A thyristor's copper cathode post ends in a square-edged head 24 mm across, which is lowered onto the chip at 20 °C and must land within 0.3 mm of the axis of the 30.3 mm liner bore around it. The part that centres it is put in first and lies on the chip's soft silicone edge coat, whose flat top runs from 25 to 30 mm across; from that top, the head's contact face lies 0.1 mm below and a 28 mm mica washer on the head's back lies 2.4 mm above. The clamp force of 5,250 N must not reach the coat, the post is up to 1,200 V from the steel outside the liner, and 20,000 parts a year will work in dry nitrogen at -40 to 125 °C.

Two fits share the 0.3 mm allowed. A ring 30 mm outside can move 0.15 mm in the liner, and the head can move 0.15 mm in its 24.3 mm bore.

The ring is PTFE, turned from tube. A metal ring would carry cathode potential from the head out to 30 mm, over the chip's edge. PTFE also stands 125 °C and weighs little here: 365 mm³ x 2.2 mg/mm³ = 0.8 g on the soft coat.

PTFE shrinks more than copper. At -40 °C the bore closes on the head by about 0.15 mm (24.3 mm x 60 K x 100 millionths), half of its play.

The ring is 1.5 mm high, and the head passes through all of it. That leaves 0.9 mm under the mica, so the clamp force goes through the head and not into the coat.

The head arrives with a square edge, so the bore has a 0.3 mm chamfer at the top.

CAD program (build123d, mm):

```python
"""Upper centring ring. It lies on the chip's edge coat."""

from build123d import *

WIDE_PLAY = 0.3
LEAD_IN = 0.3
PEDESTAL_D = 30
UPPER_RING_H = 1.5
HEAD_D = 24
d = PEDESTAL_D
bore = HEAD_D + WIDE_PLAY
height = UPPER_RING_H
lead_in = LEAD_IN

with BuildPart() as part:
    with BuildSketch():
        Circle(d / 2)
        Circle(bore / 2, mode=Mode.SUBTRACT)
    extrude(amount=height)
    if lead_in:
        chamfer(part.edges().group_by(Axis.Z)[-1].sort_by(SortBy.RADIUS)[0], lead_in)

result = part.part
```
